Six 230 V, 50 A conductors meet on a terminal strip in an indoor wall box at up to about 53 °C, and this is its insulating body, 3,000 a year. From its centre on an earthed steel plate, two M4 × 20 screws hold it 42 mm to either side, and six copper links, 9.6 × 26 × 2 mm, lie side by side at 12 mm pitch, each with a 2.9 × 9.5 mm tapping screw in its middle and M5 × 10 screws with 1.2 mm washers 8 mm above and below, running into loose nuts 8 mm across flats and 4.7 high. Cable lugs are just under 10 mm wide, a flat clear guard is held by 2.2 mm tapping screws at 42 left, 9 down and 42 right, 9 up, live metal must stay 5 mm from the plate through air, and a screwdriver may press with 100 N.

Live copper has to sit on an earthed plate, with pockets for twelve nuts and walls between six conductors. Moulding gives all that in one piece, in flame-retardant nylon with 30% glass, and every feature draws straight out of a two-part tool.

The links lie 12 mm above the plate. An M5 screw then ends 12 + 2 + 1.2 − 10 = 5.2 mm from the steel. Hexagon pockets 8.3 mm across flats keep the nuts from turning, so each terminal is tightened from the front with one tool.

Seven barriers, 2 mm thick at their feet, leave 10 mm for each lug. They rise 11 mm, so a slewed lug cannot touch its neighbour. Two pillars of the same height carry the guard.

A solid 12 mm block would sink and warp as it cooled, so I hollow it from below. Walls and ribs of about 2 mm remain to carry the screwdriver's push down to the plate. Under each link a closed 6 mm boss takes the tapping screw and covers its tip, which ends 4.5 mm from the plate.

The part in build123d (millimetres):

```python
"""Strip body."""

from math import radians, sin
from build123d import *

STRIP_L = 93
STRIP_W = 30
STRIP_FLOOR = 12
STRIP_H = 23
WAY_PITCH, WAY_SCREW, STRIP_FIX = 12, 8, 42
WAYS = [WAY_PITCH * (i - 2.5) for i in range(6)]  # mains N L, load N L, generator N L
GUARD_FIX = [(-STRIP_FIX, -9), (STRIP_FIX, 9)]
WAY_SCREWS = [(x, y) for y in (WAY_SCREW, -WAY_SCREW) for x in WAYS]
WAY_NUT, WAY_HOLE, LINK_PILOT = (8, 4.7), 5.3, 8.2  # ISO 4032 M5, for narrow-palm lugs up to 16 mm2
DRAFT = 0.5
NUT_FLATS = 7
NUT_H = 3.2
UP = (Align.CENTER, Align.CENTER, Align.MIN)


def cored(points, d, z, depth):
    """Moulded holes in the part at hand, narrowing from their mouths at z."""
    with Locations(*[Pos(x, y, z) * Rot(X=180 if depth < 0 else 0) for x, y in points]):
        Cone(d / 2, d / 2 - abs(depth) * sin(radians(DRAFT)), abs(depth), align=UP, mode=Mode.SUBTRACT)


def nut_pockets(points, z, flats=NUT_FLATS, high=NUT_H):
    """Pockets below z that keep the terminals' nuts from turning."""
    with BuildPart() as pockets:
        with BuildSketch(Plane.XY.offset(z)), Locations(*points):
            RegularPolygon(flats / 2 + 0.15, 6, major_radius=False, rotation=30)
        extrude(amount=-high, taper=1)
    return pockets.part


under, floor = Plane.XY.offset(STRIP_FLOOR - WAY_NUT[1] - 1.3), Plane.XY.offset(STRIP_FLOOR)
ways, fixings = [(x, 0) for x in WAYS], [(-STRIP_FIX, 0), (STRIP_FIX, 0)]
with BuildPart() as body:
    with BuildSketch():
        RectangleRounded(STRIP_L, STRIP_W, 2)
    extrude(amount=STRIP_FLOOR, taper=1)
    with BuildSketch(under), Locations(*ways):  # a cell under each way
        RectangleRounded(WAY_PITCH - 2, STRIP_W - 4.5, 1)
    with BuildSketch(floor.offset(-2)), GridLocations(2 * STRIP_FIX - 2.5, 2 * WAY_SCREW + 1, 2, 2):
        RectangleRounded(7.5, 8.5, 1)
    with BuildSketch(floor.offset(-2)), GridLocations(WAY_PITCH, 0, len(WAYS) + 1, 1):
        Rectangle(4, 4)
    extrude(amount=-STRIP_FLOOR, taper=-1, mode=Mode.SUBTRACT)
    with BuildSketch(under), Locations(*ways):
        Circle(3)
    extrude(amount=-4, taper=1)
    with BuildSketch(floor):
        with GridLocations(WAY_PITCH, 0, len(WAYS) + 1, 1):
            Rectangle(2, STRIP_W - 1)
        with Locations(*GUARD_FIX):
            Circle(2.7)
    extrude(amount=STRIP_H - STRIP_FLOOR, taper=1)
    cored(ways, 2.4, STRIP_FLOOR, -LINK_PILOT)
    cored(GUARD_FIX, 1.8, STRIP_H, -7)
    cored(fixings, 4.6, 0, STRIP_FLOOR)
    add(nut_pockets(WAY_SCREWS, STRIP_FLOOR, *WAY_NUT), mode=Mode.SUBTRACT)
    with Locations(*WAY_SCREWS):
        Hole(WAY_HOLE / 2)

result = body.part
```
